This gear takes the drive from a motor's worm and passes it on at 2.4 to 1 in a toy's greased gearbox, turning at about 330 rpm with up to 0.015 N m; 50,000 are needed a year. It runs on a fixed 2 mm steel pin between two cheeks at x ±8.4 mm, with the single-start acetal worm of module 0.5 and 6 mm pitch diameter crossing 9 mm away at x 4.4. On a parallel axis 8.5 mm away sits the next gear: 24 teeth of module 0.5 with profile shift -0.3 from x -1.6 to 2.0, a pinion of 5.8 mm tip radius from -1.6 to -7.8, and a hub of 1.85 mm radius from 2.0 to 8.2.

The centre distances settle the teeth: 24 for the worm and 10 for the pinion, all of module 0.5. The pinion gets a shift of +0.3 to match its mate. I mould both in one piece of PA6, which runs well against an acetal worm. The teeth are straight, so the gear leaves the mould without turning.

The wheel is 3.2 mm wide, centred on the worm. The pinion is 3.6 mm long and meshes over 2.8. At 0.015 N m its teeth see 0.015 / 0.0025 = 6 N, about 17 MPa at the root with a form factor of 0.25.

Hubs on both sides reach to 0.2 mm from each cheek, so the gear can't wander into its neighbour. The long hub is 3.7 mm in diameter and clears the next pinion's tips by 0.9 mm, and those of the next gear's 24 teeth, which reach over its first 0.8 mm, by 0.3 mm. The tightest place is at this gear's own wheel: its tips, at a radius of 6.475 mm, pass the next gear's hub by 8.5 - 6.475 - 1.85 = 0.175 mm. The bore is 2.15 mm. The gate sits in a recess 0.5 mm deep in the wheel's face, so its stub can't rub.

The part in FreeCAD (millimetres):

```python
"""Worm wheel. z runs along the gearbox's x, and z = 0 lies at x 2.8. Its pinion ends 0.8 mm short of the next gear's pinion."""

import math
import FreeCAD as App
import Part
from FreeCAD import Vector

DRAFT, CORE_DRAFT = 1, 0.6      # outer walls; core pins
PLAY = 0.2                      # running clearance between moulded pieces
FINE = 0.5
BACKLASH = 0.16
WHEEL_TEETH = 24
FIRST_PINION = 10
FIRST_SHIFT = 0.3
WORM_X = 4.4
FACE_WIDE, SPUR_WIDE, GEAR_BORE = 3.2, 3.6, 2.15        # faces of the worm wheel and of the first spur pair
GEAR_HUB, THIN_HUB = 4.0, 3.7               # each compound gear has a hub to either cheek; the thin one passes the other gear's teeth
GEAR_DISH = (6.8, 0.5)
GEAR_PIN = (2, 20)
CHEEK_X = 8.4
HUB_END = CHEEK_X - PLAY


def polar(radius, degrees):
    return Vector(radius * math.cos(math.radians(degrees)), radius * math.sin(math.radians(degrees)), 0)


def slope(long, degrees=CORE_DRAFT):
    return long * math.tan(math.radians(degrees))


def core_pin(diameter, long):
    """A bore along +z that narrows from this diameter."""
    return Part.makeCone(diameter / 2, diameter / 2 - slope(long), long)


def teeth(module, count, shift=0, phase=0):
    """An involute gear of 20 degrees, with a tooth at this angle."""
    pressure = math.radians(20)
    pitch = module * count / 2
    base, tip, root = pitch * math.cos(pressure), pitch + module * (0.95 + shift), pitch - module * (1.25 - shift)
    thick = module * (math.pi / 2 + 2 * shift * math.tan(pressure) - BACKLASH)

    def half(radius):
        roll = math.acos(min(base / radius, 1))
        return math.degrees(thick / (2 * pitch) + math.tan(pressure) - pressure - math.tan(roll) + roll)

    def spline(points):
        curve = Part.BSplineCurve()
        curve.interpolate(points)
        return curve.toShape()

    radii = [root + (tip - root) * k / 5 for k in range(6)]
    edges = []
    for k in range(count):
        at, step = phase + k * 360 / count, 360 / count
        edges.append(spline([polar(r, at - half(r)) for r in radii]))
        edges.append(Part.Arc(polar(tip, at - half(tip)), polar(tip, at), polar(tip, at + half(tip))).toShape())
        edges.append(spline([polar(r, at + half(r)) for r in radii[::-1]]))
        edges.append(Part.Arc(polar(root, at + half(root)), polar(root, at + step / 2), polar(root, at + step - half(root))).toShape())
    return Part.Face(Part.Wire(edges))


def compound_gear(wheel, wide, pinion, long, at, thin):
    """The face between wheel and pinion is z = 0, and lies at this x of the gearbox. The thin hub points this way (1 or -1), the gate's recess the other."""
    root, face = (wide, -long) if thin > 0 else (-long, wide)
    end = thin * HUB_END - at
    hub_long, thin_long = HUB_END + thin * at, abs(end - root)
    to_thin, to_hub = Vector(0, 0, thin), Vector(0, 0, -thin)

    gear = wheel.extrude(Vector(0, 0, wide)).fuse(pinion.extrude(Vector(0, 0, -long)))
    gear = gear.cut(Part.makeCylinder(GEAR_DISH[0] / 2, 2 * GEAR_DISH[1], Vector(0, 0, face - GEAR_DISH[1])))
    hub = Part.makeCone(GEAR_HUB / 2, GEAR_HUB / 2 - slope(hub_long, DRAFT), hub_long, Vector(0, 0, 0), to_hub)
    thin_hub = Part.makeCone(THIN_HUB / 2, THIN_HUB / 2 - slope(thin_long, DRAFT), thin_long, Vector(0, 0, root), to_thin)
    gear = gear.fuse(hub).fuse(thin_hub).removeSplitter()

    gear = gear.cut(Part.makeCylinder(GEAR_BORE / 2, GEAR_PIN[1], Vector(0, 0, root), to_hub))
    pin = core_pin(GEAR_BORE + 2 * slope(thin_long), thin_long)        # the thin hub is only a spacer, and its bore has draft
    pin.Placement = App.Placement(Vector(0, 0, end), App.Rotation(Vector(0, 0, 1), to_hub))
    return gear.cut(pin)


wheel, pinion = teeth(FINE, WHEEL_TEETH), teeth(FINE, FIRST_PINION, FIRST_SHIFT)

result = compound_gear(wheel, FACE_WIDE, pinion, SPUR_WIDE, WORM_X - FACE_WIDE / 2, -1)
Part.show(result)
```
